Background: a plug-in power module is held in its shelf by a swinging handle at its right front corner. This part carries the handle's pivot and stop.

Datum: module front face (y), case underside (h), inner face of the right wall (depth inward). Sizes in mm.

- Right wall: 0.8 thick, begins at y 32. Countersunk M2.5 screws enter from outside at (y, h) 48, 14.3; 48, 30.8; 58, 22.8.
- Handle: 1.8 thick, its inner face at depth 1.45, with 0.05 play.
- Pivot at y 5.2, h 7.1; stop pin at y 12.98, h 14.88. Both have 2.5 tails to be staked.
- The front frame's catch, 10 high at h 23.6, hooks outward by 0.75 from depth 3.0, at y 14 to 16.5.
- A finger pocket fills the space ahead of y 8 above h 12.5.
- Stay within depth 4.
- Loads: 85 N along the module at the pivot; 110 N at the stop.
- Indoor air; 100,000 a year.

The handle runs almost in line with the wall, so whatever carries it must step inward. I use 1.5 mm galvanised DX51D with a 1.5 mm joggle at 10 degrees. The rear lies flat on the wall and the front passes behind the handle. A progressive die makes it in one flow.

The pivot sits ahead of the finger pocket's rear limit, so only a low lug reaches forward to y 2.2. Above it the plate starts at y 8.1.

A 10.6 mm high window takes the frame's catch. The lug, 10.2 mm high, is the weakest section, and the pivot's hole leaves 7.6 mm of it. The handle's plane is 1.7 mm from the plate's middle, so 85 N gives 145 N mm on 2.85 mm³, about 51 MPa in bending.

Three tapped collars, 1 mm high, take the screws without loose nuts. The pin holes are 2.6 mm, for 2.5 mm tails.

CAD program (CadQuery, mm):

```python
"""Latch plate.

y runs back from the module's front face. z = 0 lies 2.2 below the case underside, so z = h + 2.2.
x = 0 is the module's middle, and the right wall's inner face is at x = IN_X, so x = IN_X - depth.
"""

from math import cos, radians, sin, tan
import cadquery as cq

BEZEL_D = 8
FACE = 2.2
PLAY = 0.1
MID_Z = 22.6  # middle height of the case
CASE_W = 95.5
CASE_H = 40.8
SHEET = 0.8
OUT_X, IN_X = CASE_W / 2, CASE_W / 2 - SHEET
TOP = MID_Z + CASE_H / 2
CASE_SCREW = 2.5
HANDLE_X, LATCH_T, LATCH_R, LATCH_COLLAR = 45.5, 1.5, 0.75, 1
LATCH_X = HANDLE_X - PLAY / 2 - LATCH_T
LATCH_Z, LATCH_STEP, LATCH_END, LUG_TOP = (3.8, 37.8), (33, 11.5), 63, 14
LATCH_HOLES = [(48, 16.5), (48, 33), (58, 25)]
JOGGLE_Y, JOGGLE = 35, 10
JOGGLE_END = JOGGLE_Y + (IN_X - LATCH_T - LATCH_X) / tan(radians(JOGGLE))
HOOKS = [(-IN_X, -1, MID_Z - 11.2, 3.5), (-IN_X, -1, MID_Z + 11.2, 3.5), (LATCH_X, 1, 25.8, 10)]
BARB_Y = 14
HOOK_END = 16.5
HOOK_PLAY = 0.3
HOOK_WINDOW = (BARB_Y - PLAY / 2, HOOK_END + HOOK_PLAY)
HANDLE_AT = (5.2, 9.3)
STOP_R = 11
STOP_ANGLE = 45
STOP_AT = (HANDLE_AT[0] + STOP_R * cos(radians(STOP_ANGLE)), HANDLE_AT[1] + STOP_R * sin(radians(STOP_ANGLE)))
RIVET_TAIL = 2.5
HOLE_PLAY = 0.1


def strip():
    """Bent sheet with the joggle, from z = 0 to the case's top."""
    miter = LATCH_T / 2 * tan(radians(JOGGLE / 2))
    front, rear = LATCH_X + LATCH_T, IN_X - LATCH_T
    # corners of the bends, with the radius inside or outside the bend
    bends = [
        (LATCH_X, JOGGLE_Y + miter, 2 * LATCH_T),
        (rear, JOGGLE_END + miter, LATCH_T),
        (IN_X, JOGGLE_END - miter, 2 * LATCH_T),
        (front, JOGGLE_Y - miter, LATCH_T),
    ]
    corners = [(x, y) for x, y, _ in bends]
    points = [(LATCH_X, 0), *corners[:2], (rear, LATCH_END), (IN_X, LATCH_END), *corners[2:], (front, 0)]
    sheet = cq.Workplane("XY").polyline(points).close().extrude(TOP)
    for x, y, radius in bends:
        sheet = sheet.edges(cq.selectors.NearestToPointSelector((x, y, TOP / 2))).fillet(radius)
    return sheet


def latch_outline():
    """Seen from the side, with the hook's window and the rivet holes."""
    (low, high), (step_y, step_z), (_, _, hook_z, hook_w), front = LATCH_Z, LATCH_STEP, HOOKS[2], BEZEL_D + PLAY
    rivets = (
        cq.Workplane("YZ")
        .pushPoints([HANDLE_AT, STOP_AT])
        .circle((RIVET_TAIL + HOLE_PLAY) / 2)
        .extrude(OUT_X)
    )
    return (
        cq.Workplane("YZ")
        .polyline([
            (FACE, low), (step_y, low), LATCH_STEP, (LATCH_END, step_z),
            (LATCH_END, high), (front, high), (front, LUG_TOP), (FACE, LUG_TOP),
        ])
        .close()
        .moveTo(sum(HOOK_WINDOW) / 2, hook_z)
        .rect(HOOK_WINDOW[1] - HOOK_WINDOW[0], hook_w + 2 * HOOK_PLAY)
        .extrude(OUT_X)
        .edges("|X")
        .fillet(LATCH_R)
        .cut(rivets)
    )


# Tapped collars behind the outer sheet
screws = cq.Workplane("YZ", origin=(IN_X - LATCH_T - LATCH_COLLAR, 0, 0)).pushPoints(LATCH_HOLES)
collars = screws.circle((CASE_SCREW + LATCH_T) / 2).extrude(LATCH_COLLAR)
threads = (
    cq.Workplane("YZ", origin=(IN_X - LATCH_T - LATCH_COLLAR, 0, 0))
    .pushPoints(LATCH_HOLES)
    .circle(CASE_SCREW / 2)
    .extrude(LATCH_COLLAR + LATCH_T)
)

result = strip().intersect(latch_outline()).union(collars).cut(threads)
```
